We need a fixed shelf for players and consoles in the open bay of a TV cabinet. Take the shelf's centre as datum, x to the right, y to the rear.

Two uprights, 361 mm deep, stand 358 mm apart. Each carries two connector bolts for standard 15 mm cams, centred 30 mm from the joint, at y = ±120, and has 6 mm dowel holes at y = ±88, all at the shelf's mid-height. Behind, at y = 180.5, is the back panel. Its 3.5 mm screws enter 22 mm at x = -100, 0 and 100, 0.5 mm below mid-height.

The bay is 340 mm high, and devices 140 mm high must fit above and below. The load is 70 N, perhaps all in the middle, for years. The top surface is seen from above. Yearly need: 5,000, for dry rooms.

Seventy newtons over a short span asks little of the board, so the fittings set its thickness. A cam needs a 12 mm bore, and 15 mm MDF leaves 3 mm above it. With 70 N in mid-span the shelf bends 70 × 358³ / (48 × 3,000 × 101,500) = 0.2 mm when new, taking 3 GPa for the MDF. It leaves 162.5 mm above and below.

The shelf fills the bay at 358 x 361 mm. All four cams go in the underside, out of sight from above, with 8 mm bores from the ends for the bolts. Two dowels at each end carry the weight, while the cams pull the joints shut.

Three pilots, 24 mm deep, in the rear edge take the back's screws. They sit 0.5 mm below the middle, to match the back. The board is sawn, bored from below, edge-bored and lacquered.

The model, in FreeCAD:

```python
"""Shelf."""

import FreeCAD as App
import Part
from FreeCAD import Vector

T = 15
INNER_D = 361
BAY = 358  # open bay between the dividers
CAM_PITCH, GRID = 240, 32  # two cams a joint, each with a dowel one grid step away
GROOVE_DEPTH = 5
LAP = 4.5
BACK_SCREWS_X = (-100, 0, 100)
CAM_D = 15
CAM_REACH = 30
DOWEL_D = 6
BACK_Z = LAP - GROOVE_DEPTH  # the back panel is made LAP higher than the bay at top and bottom alike, but stands on the floor of a groove GROOVE_DEPTH deep in the cabinet's bottom, so its middle and these screws lie 0.5 below the shelf's middle
DOWEL_PITCH = CAM_PITCH - 2 * GRID

shelf = Part.makeBox(BAY, INNER_D, T, Vector(-BAY / 2, -INNER_D / 2, -T / 2))
holes = []

# cams, from below
for x in (-(BAY / 2 - CAM_REACH), BAY / 2 - CAM_REACH):
    for y in (-CAM_PITCH / 2, CAM_PITCH / 2):
        holes.append(Part.makeCylinder(CAM_D / 2, 12, Vector(x, y, -T / 2)))

# cam bolt shanks and edge dowels, in both ends
for end in (-1, 1):
    inward = Vector(-end, 0, 0)
    for side in (-1, 1):
        bolt = Vector(end * BAY / 2, side * CAM_PITCH / 2, 0)
        holes.append(Part.makeCylinder(8 / 2, CAM_REACH - 4, bolt, inward))
        dowel = Vector(end * BAY / 2, side * DOWEL_PITCH / 2, 0)
        holes.append(Part.makeCylinder(DOWEL_D / 2, 20, dowel, inward))

# back screw pilots
for x in BACK_SCREWS_X:
    holes.append(
        Part.makeCylinder(2.5 / 2, 24, Vector(x, INNER_D / 2, BACK_Z), Vector(0, -1, 0))
    )

result = shelf.cut(holes)
Part.show(result)
```
